This is the frame of a western riding spur. It wraps the boot heel and carries a blunt wheel behind it. Sizes run from a datum midway between the strap hinges, at the frame's lower edge.

- Boot: 75 mm wide, round at the back, which lies 66 mm behind the datum.
- Two strap hangers: each turns on an axis 41.2 mm out and 23.5 mm up, in a curl 16 mm wide with a 4 mm bore and 3.5 mm outside radius.
- Wheel: 30 mm across, 3 mm thick, centred 117 mm back and 29.5 mm up.
- Wheel pin: 4.76 mm for 6.85 mm under its head, then 3.5 mm; it grips 10 mm in all.
- Thin ornamental plates lie on either outer side and can bend about upright lines only.
- Loads: 100 N at each hanger, 150 N sideways on the wheel's rim, 150 N outward at an arm's end without a set.
- Outdoor use; 4,000 a year.

The arms must spring and the shank must fork, so I cast band, hinge bars and shank in one by investment casting. The steel is 42CrMo4, tempered to about 32 HRC. Bare, it would rust outdoors, so the frame is nickel-plated once the ornamental plates are soldered on.

The band is 3.5 mm thick on a 38 mm inner radius. Pulling an arm's end gives 150 N × 88 mm / 37 mm³ = 360 MPa at the heel, well under yield. The outer face curves one way only, so plates lie flat on it.

Each hinge is a 3.4 mm bar over a notch 16.8 mm wide, which keeps the 16 mm curl from sliding. The sill lies 6 mm below the axis and clears the curl by 2.5 mm. Its boot-side edge is chamfered.

The 10 mm shank flares into the band with 8 mm radii. A 3.7 mm slot leaves two 3.15 mm cheeks and runs 17 mm forward of the pin, 2 mm past the wheel. The cheeks are drilled 4.9 and 3.7 mm, so the pin's shoulder stops inside the far one.

CAD program (CadQuery, mm):

```python
"""Body."""

from math import cos, hypot, pi, sin
import cadquery as cq

HEEL_R = 38  # fits the heel of a ladies' boot
BAND_T, EDGE_R = 3.5, 1
SEAT_EDGE_R = 0.5  # on the outer face, whose flat carries the overlays right to their rims
ARM = 28  # straight, from the middle of the hinge to the start of the heel curve
OVERLAY_T = 1
SOLDER = 0.05
SEAT_R = HEEL_R + BAND_T + SOLDER
FLAT_R = SEAT_R + OVERLAY_T / 2  # band and overlays are unrolled at this radius, as (along, up)
BACK = ARM + FLAT_R * pi / 2
BAND_TOP = [(BACK, 24), (84, 24.6), (76, 26), (66, 29), (56, 30.3), (46, 28), (37, 26.5), (30, 28), (22, 29.5), (14, 27.5), (7, 25.3), (0, 24.5)]
BAND_HORN = [(-8, 25.5), (-12, 29.5), (-15, 32.5), (-17.6, 33.2), (-19.8, 30.6), (-20.5, 25), (-19.7, 17), (-16, 9), (-9, 2.3)]
BAND_FOOT = [(2, 0), (12, 1.4), (22, 4), (29, 1.7), (36, 0), (43, 1.7), (51, 4), (58, 1.8), (66, 0), (76, 2), (86, 5.3), (BACK, 6)]
HANGER_T = 1.5
BAR_D = 3.4  # cast in one with the band
HINGE_Y = HEEL_R + HANGER_T + BAR_D / 2  # the bar lies outboard, so that a boot presses the curl flush with the band
HINGE_Z = 23.5
WINDOW_W, WINDOW_R, SILL_Z = 16.8, 0.5, 17.5
SILL_CHAMFER = 0.8  # toward the boot
SHANK_W, CHEEK_R, FLARE_R = 10, 5.5, 8
PIN_X, PIN_Z = 117, 29.5
ROOT_X = ARM + HEEL_R - 4
SHANK_TOP = [(ROOT_X, 23.8), (72, 23.5), (82, 22.5), (90, 23.7), (97, 26.7), (104, 30.5), (111, 33.9)]
SHANK_BELLY = [(ROOT_X, 9), (72, 10), (82, 12.5), (92, 16.3), (100, 20.3), (108, 23.5)]
SLOT_W, SLOT_REACH = 3.7, 17
PIN_HOLE = 4.9
PIN_TAIL_HOLE = 3.7


def rolled(point, radius):
    """Where a point of the unrolled band lies on the left arm."""
    along, up = point.x, point.y
    turn = max(along - ARM, 0) / FLAT_R
    return cq.Vector(min(along, ARM) + radius * sin(turn), -radius * cos(turn), up)


def prism():
    """A prism, 45 degrees round the heel, that pierces the left arm where the unrolled band lies on it."""
    view = cq.Plane(origin=(0, 0, 0), xDir=(1, 1, 0), normal=(1, -1, 0))
    edge = band_edge()
    steps = int(edge.Length()) + 2
    spots = []
    for p in edge.positions([i / steps for i in range(steps + 1)]):
        seen = view.toLocalCoords(rolled(p, HEEL_R))
        spots.append(view.toWorldCoords((seen.x, seen.y)))
    outline = cq.Wire.assembleEdges([cq.Edge.makeSpline(spots), cq.Edge.makeLine(spots[-1], spots[0])])
    return cq.Solid.extrudeLinear(cq.Face.makeFromWires(outline), view.zDir * (3 * HEEL_R))


def bent():
    """The unrolled band as a plate that is bent round the left arm."""
    cutter = prism()
    low, high = -5, 2 * HINGE_Z - 5

    # straight arm
    corners = [(-ARM, -HEEL_R, low), (ARM, -HEEL_R, low), (ARM, -HEEL_R, high), (-ARM, -HEEL_R, high)]
    wall = cq.Face.makeFromWires(cq.Wire.makePolygon([cq.Vector(*c) for c in corners], close=True))
    arm = cq.Solid.extrudeLinear(wall.intersect(cutter).Faces()[0], cq.Vector(0, -BAND_T, 0))

    # heel curve
    core = cq.Solid.makeCylinder(HEEL_R, high - low, cq.Vector(ARM, 0, low), cq.Vector(0, 0, 1), 100)
    core = core.rotate(cq.Vector(ARM, 0, 0), cq.Vector(ARM, 0, 1), -90)
    wall = next(f for f in core.Faces() if f.geomType() == "CYLINDER")
    plate = wall.intersect(cutter).Faces()[0].thicken(BAND_T)
    heel = cq.Solid.makeSolid(plate.Shells()[0])

    return cq.Workplane(obj=arm).union(cq.Workplane(obj=heel))


def edges_at(part, radius):
    """The edges that run round the heel at this radius."""

    def reach(p):
        return hypot(p.x - max(-ARM, min(p.x, ARM)), p.y)

    return [e for e in part.edges().vals() if all(abs(reach(p) - radius) < 0.01 for p in e.positions([0, 0.5, 1]))]


def band_edge():
    points = [cq.Vector(*p) for p in BAND_TOP + BAND_HORN + BAND_FOOT]
    return cq.Edge.makeSpline(points, tangents=[cq.Vector(-1, 0), cq.Vector(1, 0)], scale=False)


def shank():
    """The shank with its flared root, which is buried in the band."""
    plan = (
        cq.Workplane("XY")
        .center(ARM, 0)
        .circle(HEEL_R + BAND_T - 0.2)
        .extrude(2 * PIN_Z)
        .union(cq.Workplane("XY").center(ARM + PIN_X / 2, 0).rect(PIN_X, SHANK_W).extrude(2 * PIN_Z))
        .edges("|Z")
        .edges("<X")
        .fillet(FLARE_R)
    )
    part = (
        cq.Workplane("XZ")
        .moveTo(*SHANK_TOP[0])
        .spline(
            SHANK_TOP[1:] + [(PIN_X, PIN_Z + CHEEK_R)],
            tangents=[(1, 0), (1, 0)],
            scale=False,
            includeCurrent=True,
        )
        .threePointArc((PIN_X + CHEEK_R, PIN_Z), (PIN_X, PIN_Z - CHEEK_R))
        .spline(SHANK_BELLY[::-1], tangents=[(-1, 0), (-1, 0)], scale=False, includeCurrent=True)
        .close()
        .extrude(HEEL_R, both=True)
        .intersect(plan)
    )
    flanks = [e for e in part.edges().vals() if e.Center().x > ROOT_X + 0.1 and abs(e.Center().y) > 1]
    rims = [e for e in flanks if e.geomType() != "LINE" and abs(e.tangentAt(0).z) < 0.99]
    part = part.newObject(rims).fillet(EDGE_R)
    return part.cut(cq.Workplane("XY").center(ARM, 0).circle(HEEL_R + BAND_T / 2).extrude(2 * PIN_Z, both=True))


def casting():
    """Band, hinge bars and forked shank in one."""
    half = bent()
    body = half.union(half.mirror("XZ"))
    for radius, edge_r in ((HEEL_R, EDGE_R), (HEEL_R + BAND_T, SEAT_EDGE_R)):
        body = body.newObject([e for e in edges_at(body, radius) if e.Length() > HEEL_R]).fillet(edge_r)
    window = (
        cq.Workplane("XY", origin=(0, 0, SILL_Z + HINGE_Z / 2))
        .box(WINDOW_W, 4 * HEEL_R, HINGE_Z)
        .edges("|Y")
        .fillet(WINDOW_R)
    )
    sills = (
        cq.Workplane("YZ")
        .pushPoints([(-HEEL_R, SILL_Z), (HEEL_R, SILL_Z)])
        .polygon(4, 2 * SILL_CHAMFER)
        .extrude(WINDOW_W / 2, both=True)
    )
    bars = (
        cq.Workplane("YZ")
        .pushPoints([(-HINGE_Y, HINGE_Z), (HINGE_Y, HINGE_Z)])
        .circle(BAR_D / 2)
        .extrude(WINDOW_W / 2, both=True)
    )
    slot = cq.Workplane("XY").center(PIN_X, 0).slot2D(2 * SLOT_REACH, SLOT_W).extrude(2 * PIN_Z)
    return body.union(shank()).cut(window).cut(sills).union(bars).cut(slot)


pin = cq.Workplane("XZ").center(PIN_X, PIN_Z).circle(PIN_HOLE / 2).extrude(-SHANK_W)
pin_tail = cq.Workplane("XZ").center(PIN_X, PIN_Z).circle(PIN_TAIL_HOLE / 2).extrude(SHANK_W, both=True)

result = casting().cut(pin).cut(pin_tail)
```
